A battery pod is drawn forward out of an underwater vehicle and pushed back in, often with wet hands and some grit about. Between its two supports it needs something to slide on.

- The supports are plates 15 mm thick, with 298 mm between their inner faces, kept by stainless steel rods.
- Each has a round seat of 108.75 mm for the pod, whose outside is 107.95 mm. The seat's forward edge has a 1 mm chamfer.
- For each rail, both plates have a 6.2 mm through hole, 62.3 mm from the pod's axis and 45° below horizontal.
- The pod must pass from seat to rail and back without catching.
- The pod weighs 6.4 kg. Assume that its whole weight can rest on two rails at mid-length.
- No part may stand out beyond the plates' outer faces.
- Sea water, 0 to 40 °C.
- 60 pieces a year.

Acetal rod slides well on metal when wet, takes up little water and can't corrode. It is turned at both ends from 15.875 mm stock.

That diameter follows from the seats: 62.3 - 15.875/2 = 54.4 mm, the radius of the seats, so the unloaded rail is level with both. At each end the rail slopes down by 1.5 mm over 3 mm, and a pod edge that sits slightly low rides up instead of stopping. Where the pod goes on from the rail into the rear plate, the seat's chamfer lifts it.

A 6 mm pin, 12 mm long, lies in each plate and stays inside its 15 mm thickness. The body is 296.5 mm long, which leaves 1.5 mm of end play. The rail needs no screws: the two plates trap it.

Acetal needs that much play. From 20 to 40 °C it outgrows the steel rods by about 0.000094 x 297 x 20 = 0.56 mm, and a long soak adds some 0.2%, or 0.6 mm. With only 0.8 mm of play the rail would end up about 0.4 mm too long and jam between the plates; 1.5 mm leaves about 0.3 mm. At 0 °C a dry rail is 0.56 mm shorter against the rods, and the pins still reach at least 12 - 1.5 - 0.56 = 9.9 mm into the plates.

With 6.4 kg on two rails at 45°, each takes 63/(2 x 0.707) = 44.6 N. At mid-length that gives 44.6 x 297/4 / 393 mm³ = 8.4 MPa, low for acetal.

The rail does bend: with 2800 MPa and 3118 mm⁴, by 44.6 x 297³/(48 x 2800 x 3118) = 2.8 mm, so the pod dips about 4 mm at mid-length. With the same load 10 mm from a plate the rail bends less than 0.1 mm, so the pod has come up again when it meets the seat.

The model, in CadQuery:

```python
"""Pod rail. Its pins lie in both plates, and its flank is level with the pod's seats. It is drawn along z, with its middle at z = 0."""

import cadquery as cq

LEAD_IN = 0.5
MID_Y = -56  # halfway between the two plates
FRONT_Y = -220  # outer face of the front plate
REAR_Y = 2 * MID_Y - FRONT_Y
FRAME_T = 15
RAIL_D = 15.875
RAIL_PIN_D = 6
RAIL_PIN_LENGTH = 12
RAIL_RAMP = 1.5
RAIL_END_PLAY = 1.5  # warm and soaked, the rail outgrows the steel rods by about 1.2
HULL_LENGTH = REAR_Y - FRONT_Y

ROD_LENGTH = HULL_LENGTH - 2 * FRAME_T
RAIL_LENGTH = ROD_LENGTH - RAIL_END_PLAY
RAIL_END = [(RAIL_PIN_D / 2 - LEAD_IN, RAIL_PIN_LENGTH), (RAIL_PIN_D / 2, RAIL_PIN_LENGTH - LEAD_IN), (RAIL_PIN_D / 2, 0), (RAIL_D / 2 - RAIL_RAMP, 0), (RAIL_D / 2, -2 * RAIL_RAMP)]  # radius, z from the shoulder

end = [(r, RAIL_LENGTH / 2 + z) for r, z in [(0, RAIL_PIN_LENGTH), *RAIL_END]]
rail = (
    cq.Workplane("XZ")
    .polyline(end + [(r, -z) for r, z in reversed(end)])
    .close()
    .revolve(360, (0, 0, 0), (0, 1, 0))
)

result = rail
```
